This frame carries the motor, sensor and gears of a small steering servo. Heights are from the servo's base; x is from its middle.

- Top cover: 36.4 × 15.2 mm outside, 34.4 × 13.2 inside, at z = 16.4. Bottom cover: 36.7 × 15.5, at z = 1.7.
- Motor: 12 mm can, 10 across its x flats, 4 mm front boss; axis x = −9.65, front z = 16.7. Its pinion reaches z = 18.65.
- Potentiometer: 10 × 4.5 mm, 3.2 mm neck, 2 mm shaft, 1.9 mm key at 50°; axis x = 6.1, front z = 15.3. Two 1.6 × 4 mm screws at (12.7, 0) and (−0.5, 0) grip its rim with their 4.8 mm heads.
- 1.2 mm gear pins: x = −2.65 from z = 14.3; x = −9.65 from z = 19.8.
- First gear: 12.4 mm, on x = −2.65, z = 17.7 to 18.5.
- Second gear: 5.5 mm hollow over x = −9.65, up to z = 21.75.
- Output gear: 4.06 mm bore on x = 6.1, z = 18.8 to 22.7; side load 80 N.
- Board: 16.2 × 12.8 mm around x = 6.2, top z = 5.
- Screws: four, 1.6 mm, at (±16.6, ±5.9).
- Grommet: 5.8 × 3.4 mm opening at the +x end.
- 50,000 a year.

Everything is located from one deck, so a single moulding sets the lower end of every gear axis. I choose PA6-GF30 for stiffness, with 1 mm outer walls and 0.6° draft.

The motor's front face stands above the joint, so a dome 0.8 mm thick lifts the deck over it, and a 4.03 mm hole centres its boss. The second pin shares the motor's axis. A bridge therefore spans the pinion, open on the side where the first gear meshes, and stays inside the second gear's hollow. It seats the pin 1.9 mm deep, lead-in included; the other pin gets 3.35 mm. Both seats are 1.185 mm, for a press fit.

The output gear turns on a 4 mm post with a 2.3 mm hole for the sensor shaft. Its 80 N, 1.85 mm above the foot, gives 80 × 1.85 / 5.6 = 26 MPa.

Lips with 0.05 mm of play locate the top cover. Four small ribs crush by 0.04 mm to hold it until the screws are in.

The model, in build123d:

```python
"""Middle case."""

import math
from collections import namedtuple
from build123d import *

CASE_L, CASE_W, CORNER_R = 36.4, 15.2, 0.9
WALL, DRAFT = 1.0, 0.6
LOW_SEAM_Z, SEAM_Z = 1.7, 16.4
LEAD_IN, BLEND_R = 0.3, 0.3
LIP_T, LIP_H, LIP_PLAY, END_LIP_L = 0.8, 1.0, 0.05, 7.0  # locating lips inside the top cover
DECK_LIP = (8.5, 14)
GRIP_RIB_X, GRIP_RIB_W, GRIP_CRUSH = (-11, 11), 0.6, 0.04  # crush ribs that keep the top cover on until the screws are in
SCREW_X = 16.6
SCREW_Y = 5.9
SCREW_HOLE_D = 1.8
PILOT_D = 1.4
SCREW_BOSS_D = 3.4
FINE_CENTRES, LAST_CENTRES = 7.0, 8.75
Mesh = namedtuple("Mesh", "centres module pinion wheel pinion_d wheel_d pinion_shift wheel_shift")
MESH_1 = Mesh(FINE_CENTRES, 0.2, 9, 62, 2.35, 12.4, 0.5, -0.97)  # motor pinion and first gear; only wheel_d, over the first gear's tips, is used here
OUTPUT_X = 6.1
CENTRE_X = OUTPUT_X - LAST_CENTRES
MOTOR_X = CENTRE_X - FINE_CENTRES
REST_GAP, END_PLAY, CLEARANCE = 0.05, 0.1, 0.3
GEAR_1_FACE = 0.8
GEAR_1_Z = 17.7
GEAR_2_Z = OUTPUT_Z = GEAR_1_Z + GEAR_1_FACE + CLEARANCE
CENTRE_PIN_L = 14
BRIDGE_PIN_L = 8.5
PIN_TOP_Z = 28.3
PIN_SEAT_D = 1.185
SOCKET_LEAD_IN = 0.15
PIN_BOSS_D = 3.2
DECK_Z, RIB_T, MOTOR_RIB_Y, DOME_T = 15.3, 0.8, 1.6, 0.8
POST_FOOT_D = 5.6
POST_D = 4.0
POST_TOP_Z = 22.4
BRIDGE_D, BRIDGE_Z, BRIDGE_TOP_Z = 3.8, 18.85, 21.7
ARCH_D, ARCH_FOOT_D, ARCH_BORE, ARCH_FRONT = 5.0, 6.2, 2.9, 0.6
MOTOR_Z = 16.7
MOTOR_D = 12
MOTOR_AF = 10
MOTOR_BOSS_D = 4.0
MOTOR_PLAY = 0.03
GLUE_LINE = 0.1
POT_D, POT_H, POT_BUSH_D, POT_BUSH_H, POT_KEY_W = 10, 4.5, 3.2, 2.0, 1.9
POT_SHAFT_D = 2.0
POT_PLAY = 0.1
POT_KEY_ANGLE = 50
CLAMP_R = 6.6
SEAT_H = POT_H - 0.15  # it stands proud, so that the heads bear on it first
BOARD_X = 6.2
BOARD_Z = 4.0
BOARD_L = 16.2
BOARD_T = 1.0
BOARD_RIB_X = (-0.6, 12.8)
BOARD_RIB_Y = 5.4
BOARD_STOP_Y = 3.2
NOTCH_W = 5.8
NOTCH_H = 3.4
UP = (Align.CENTER, Align.CENTER, Align.MIN)
DOWN = (Align.CENTER, Align.CENTER, Align.MAX)
OUT = (Align.MIN, Align.CENTER, Align.MIN)
SCREWS = [(sx * SCREW_X, sy * SCREW_Y) for sx in (1, -1) for sy in (1, -1)]
CLAMPS = [(OUTPUT_X + side * CLAMP_R, 0) for side in (1, -1)]


def tan(degrees):
    return math.tan(math.radians(degrees))


def polar(radius, radians):
    return radius * math.cos(radians), radius * math.sin(radians)


def level(z):
    return Plane.XY.offset(z)


FLARE = (SEAM_Z - LOW_SEAM_Z) * tan(DRAFT)
BASE_L, BASE_W = CASE_L + 2 * FLARE, CASE_W + 2 * FLARE


def lead_in(x, y, z, d, way, size=LEAD_IN):
    """The chamfer at the mouth of a hole that runs from z up (way 1) or down (way -1)."""
    return Solid.make_cone(d / 2 + size, d / 2, size, Plane((x, y, z), z_dir=(0, 0, way)))


def motor_outline(grow):
    """The section of the motor's can, larger by grow all round."""
    with BuildSketch() as outline:
        Circle(MOTOR_D / 2 + grow)
        Rectangle(MOTOR_AF + 2 * grow, 2 * MOTOR_D, mode=Mode.INTERSECT)
    return outline.sketch


def case_room(z, height):
    """The inside of the case between its four screw bosses, from z on; it widens downward."""
    with BuildPart() as room:
        with BuildSketch(level(z)):
            Rectangle(CASE_L - 2 * WALL, CASE_W - 2 * WALL)
            with GridLocations(2 * SCREW_X + SCREW_BOSS_D, 2 * SCREW_Y + SCREW_BOSS_D, 2, 2):
                RectangleRounded(2 * SCREW_BOSS_D, 2 * SCREW_BOSS_D, SCREW_BOSS_D / 2, mode=Mode.SUBTRACT)
            fillet(vertices().filter_by(lambda v: abs(v.X) > SCREW_X + 0.1 or abs(v.Y) > SCREW_Y + 0.1), BLEND_R + 0.2)
        extrude(amount=height)
        draft(room.faces().filter_by(Axis.Z, reverse=True), level(z), DRAFT)
    return room.part


def lip(length, at, turn, z, height):
    """A locating lip whose outer face, toward turn, passes through at and has a lead-in."""
    with BuildPart() as bar:
        with BuildSketch(Plane((*at, z), x_dir=(*polar(1, math.radians(turn)), 0), z_dir=(*polar(1, math.radians(turn - 90)), 0))):
            Polygon((-LIP_T, 0), (0, 0), (0, height - LEAD_IN), (-LEAD_IN, height), (-LIP_T, height), align=None)
        extrude(amount=length / 2, both=True)
    return bar.part


def bridge_window():
    """The room under the bridge, where the motor pinion meets gear 1."""
    with BuildPart() as window:
        with BuildSketch(level(MOTOR_Z)):
            with Locations((MOTOR_X, 0)):
                Circle((MOTOR_BOSS_D + MOTOR_PLAY) / 2)
            split(bisect_by=Plane.YZ.offset(MOTOR_X + ARCH_FRONT))
            with Locations((MOTOR_X, 0)):
                Circle(ARCH_BORE / 2)
        extrude(amount=BRIDGE_Z - MOTOR_Z)
    return window.part


def motor_dome():
    """It lifts the deck over the motor, and its sides locate the top cover."""
    with BuildPart() as dome:
        with BuildSketch(level(SEAM_Z)):
            with Locations((MOTOR_X, 0)):
                add(motor_outline(WALL))
                Rectangle(CASE_L, CASE_W - 2 * WALL - 2 * LIP_PLAY, mode=Mode.INTERSECT)
        extrude(amount=MOTOR_Z + DOME_T - SEAM_Z)
        chamfer(dome.edges().group_by(Axis.Z)[-1], LEAD_IN)
    return dome.part


def grommet_notch():
    with BuildPart() as notch:
        with BuildSketch(level(LOW_SEAM_Z)):
            with Locations((CASE_L / 2, 0)):
                Rectangle(3 * WALL, NOTCH_W)
        extrude(amount=NOTCH_H, taper=DRAFT)
    return notch.part


with BuildPart() as case:
    with BuildSketch(level(LOW_SEAM_Z)):
        RectangleRounded(BASE_L, BASE_W, CORNER_R + FLARE)
    extrude(amount=SEAM_Z - LOW_SEAM_Z, taper=DRAFT)
    add(case_room(DECK_Z, LOW_SEAM_Z - DECK_Z), mode=Mode.SUBTRACT)
    fillet(case.edges().filter_by_position(Axis.Z, DECK_Z - 0.01, DECK_Z + 0.01), BLEND_R)
    # Lips inside the top cover, and the ribs that grip it
    add(motor_dome())
    (x0, x1), inside = DECK_LIP, CASE_W / 2 - WALL
    for side in (1, -1):
        add(lip(x1 - x0, ((x0 + x1) / 2, side * (inside - LIP_PLAY)), side * 90, SEAM_Z, LIP_H))
        add(lip(END_LIP_L, (side * (CASE_L / 2 - WALL - LIP_PLAY), 0), 90 - side * 90, SEAM_Z, LIP_H))
        for x in GRIP_RIB_X:
            add(lip(GRIP_RIB_W, (x, side * (inside + GRIP_CRUSH)), side * 90, SEAM_Z, LIP_H))
    # Motor pocket: up into the dome, with a partition on one flat and two ribs on the other
    with BuildSketch(level(DECK_Z)):
        with Locations((MOTOR_X, 0)):
            add(motor_outline(GLUE_LINE))
    extrude(amount=MOTOR_Z - DECK_Z, mode=Mode.SUBTRACT)
    fillet(case.edges().filter_by_position(Axis.Z, MOTOR_Z - 0.01, MOTOR_Z + 0.01).filter_by(lambda e: e.length > LIP_H), BLEND_R)
    flat = MOTOR_AF / 2 + GLUE_LINE
    with BuildSketch(level(DECK_Z)):
        with Locations((MOTOR_X + flat + WALL / 2, 0)):
            Rectangle(WALL, CASE_W - WALL)
        with Locations([(MOTOR_X - flat, side * MOTOR_RIB_Y) for side in (1, -1)]):
            Rectangle(CASE_L / 2 - WALL / 2 + MOTOR_X - flat, WALL, align=(Align.MAX, Align.CENTER))
        # Two stops on the partition keep the board off the motor's wires
        with Locations([(BOARD_X - BOARD_L / 2 - END_PLAY, side * BOARD_STOP_Y) for side in (1, -1)]):
            Rectangle(BOARD_X - BOARD_L / 2 - END_PLAY - MOTOR_X - flat - WALL / 2, WALL, align=(Align.MAX, Align.CENTER))
    extrude(amount=BOARD_Z - DECK_Z, taper=DRAFT)
    # Ribs that the board is pressed against
    with BuildSketch(level(DECK_Z)):
        with Locations([(x, side * (BOARD_RIB_Y + CASE_W / 2 - WALL / 2) / 2) for x in BOARD_RIB_X for side in (1, -1)]):
            Rectangle(WALL, CASE_W / 2 - WALL / 2 - BOARD_RIB_Y)
    extrude(amount=BOARD_Z + BOARD_T - DECK_Z, taper=DRAFT)
    # Potentiometer seat with its key notch and two screw bosses
    with Locations((OUTPUT_X, 0, DECK_Z)):
        Cone(POT_D / 2 + WALL - SEAT_H * tan(DRAFT), POT_D / 2 + WALL, SEAT_H, align=DOWN)
    with BuildSketch(level(DECK_Z)):
        with Locations((OUTPUT_X, 0)):
            Rectangle(RIB_T, CASE_W - WALL)
    extrude(amount=-SEAT_H, taper=DRAFT)
    with Locations([(x, y, DECK_Z) for x, y in CLAMPS]):
        Cone(SCREW_BOSS_D / 2 - SEAT_H * tan(DRAFT), SCREW_BOSS_D / 2, SEAT_H, align=DOWN)
    seat_d = POT_D + POT_PLAY
    mouth_d = seat_d + 2 * SEAT_H * tan(DRAFT)
    with Locations((OUTPUT_X, 0, DECK_Z)):
        Cone(mouth_d / 2, seat_d / 2, SEAT_H, align=DOWN, mode=Mode.SUBTRACT)
    with BuildSketch(level(DECK_Z)):
        with Locations(Location((OUTPUT_X, 0), POT_KEY_ANGLE)):
            Rectangle(POT_D / 2 + WALL + CLEARANCE, POT_KEY_W + POT_PLAY, align=(Align.MIN, Align.CENTER))
    extrude(amount=-SEAT_H, taper=-DRAFT, mode=Mode.SUBTRACT)
    add(lead_in(OUTPUT_X, 0, DECK_Z - SEAT_H, mouth_d, 1, LEAD_IN / 2), mode=Mode.SUBTRACT)
    # Post of the output gear, with three ribs; its foot is cut back for the first gear
    with BuildSketch(level(SEAM_Z)):
        with Locations((OUTPUT_X, 0)):
            Circle(POST_FOOT_D / 2)
        split(bisect_by=Plane.YZ.offset(CENTRE_X + MESH_1.wheel_d / 2 + CLEARANCE))
    extrude(amount=OUTPUT_Z - REST_GAP - SEAM_Z, taper=DRAFT)
    with Locations((OUTPUT_X, 0, SEAM_Z)):
        Cylinder(POST_D / 2, POST_TOP_Z - SEAM_Z, align=UP)
        Box(RIB_T, CASE_W - 2 * WALL - LIP_T, LIP_H, align=UP)
        Box(CASE_L / 2 - WALL - LIP_T / 2 - OUTPUT_X, RIB_T, LIP_H, align=OUT)
    chamfer(case.edges().group_by(Axis.Z)[-1], LEAD_IN)
    with Locations((OUTPUT_X, 0, DECK_Z)):
        Cylinder((POT_BUSH_D + POT_PLAY) / 2, POT_BUSH_H + CLEARANCE, align=UP, mode=Mode.SUBTRACT)
        Cylinder((POT_SHAFT_D + CLEARANCE) / 2, POST_TOP_Z - DECK_Z, align=UP, mode=Mode.SUBTRACT)
    add(lead_in(OUTPUT_X, 0, DECK_Z, POT_BUSH_D + POT_PLAY, 1), mode=Mode.SUBTRACT)
    # Bridge over the motor pinion
    for d, top_z in ((ARCH_FOOT_D, GEAR_2_Z - CLEARANCE), (ARCH_D, BRIDGE_TOP_Z - LEAD_IN)):
        with BuildSketch(level(MOTOR_Z + DOME_T)):
            with Locations((MOTOR_X, 0)):
                Circle(d / 2)
            split(bisect_by=Plane.YZ.offset(MOTOR_X + ARCH_FRONT), keep=Keep.BOTTOM)
        extrude(amount=top_z - MOTOR_Z - DOME_T)
    with Locations((MOTOR_X, 0, BRIDGE_Z)):
        Cylinder(BRIDGE_D / 2, BRIDGE_TOP_Z - BRIDGE_Z, align=UP)
    add(bridge_window(), mode=Mode.SUBTRACT)
    with Locations((MOTOR_X, 0, MOTOR_Z)):
        Cylinder((MOTOR_BOSS_D + MOTOR_PLAY) / 2, DOME_T, align=UP, mode=Mode.SUBTRACT)
    add(lead_in(MOTOR_X, 0, MOTOR_Z, MOTOR_BOSS_D + MOTOR_PLAY, 1, SOCKET_LEAD_IN), mode=Mode.SUBTRACT)
    # Seats of the gear pins
    with Locations((CENTRE_X, 0, GEAR_1_Z - REST_GAP)):
        Cylinder(PIN_BOSS_D / 2, GEAR_1_Z - REST_GAP - (PIN_TOP_Z - CENTRE_PIN_L) + WALL, align=DOWN)
    for x, z, length in ((CENTRE_X, GEAR_1_Z - REST_GAP, CENTRE_PIN_L), (MOTOR_X, BRIDGE_TOP_Z, BRIDGE_PIN_L)):
        with Locations((x, 0, PIN_TOP_Z)):
            Cylinder(PIN_SEAT_D / 2, length, align=DOWN, mode=Mode.SUBTRACT)
        add(lead_in(x, 0, z, PIN_SEAT_D, -1, SOCKET_LEAD_IN), mode=Mode.SUBTRACT)
    # Screw holes and the notch of the grommet
    with Locations([(x, y, DECK_Z) for x, y in CLAMPS]):
        Cylinder(PILOT_D / 2, SEAT_H, align=DOWN, mode=Mode.SUBTRACT)
    for x, y in CLAMPS:
        add(lead_in(x, y, DECK_Z - SEAT_H, PILOT_D, 1, LEAD_IN / 2), mode=Mode.SUBTRACT)
    with Locations([(x, y, LOW_SEAM_Z) for x, y in SCREWS]):
        Cylinder(SCREW_HOLE_D / 2, SEAM_Z - LOW_SEAM_Z, align=UP, mode=Mode.SUBTRACT)
    add(grommet_notch(), mode=Mode.SUBTRACT)

result = case.part
```
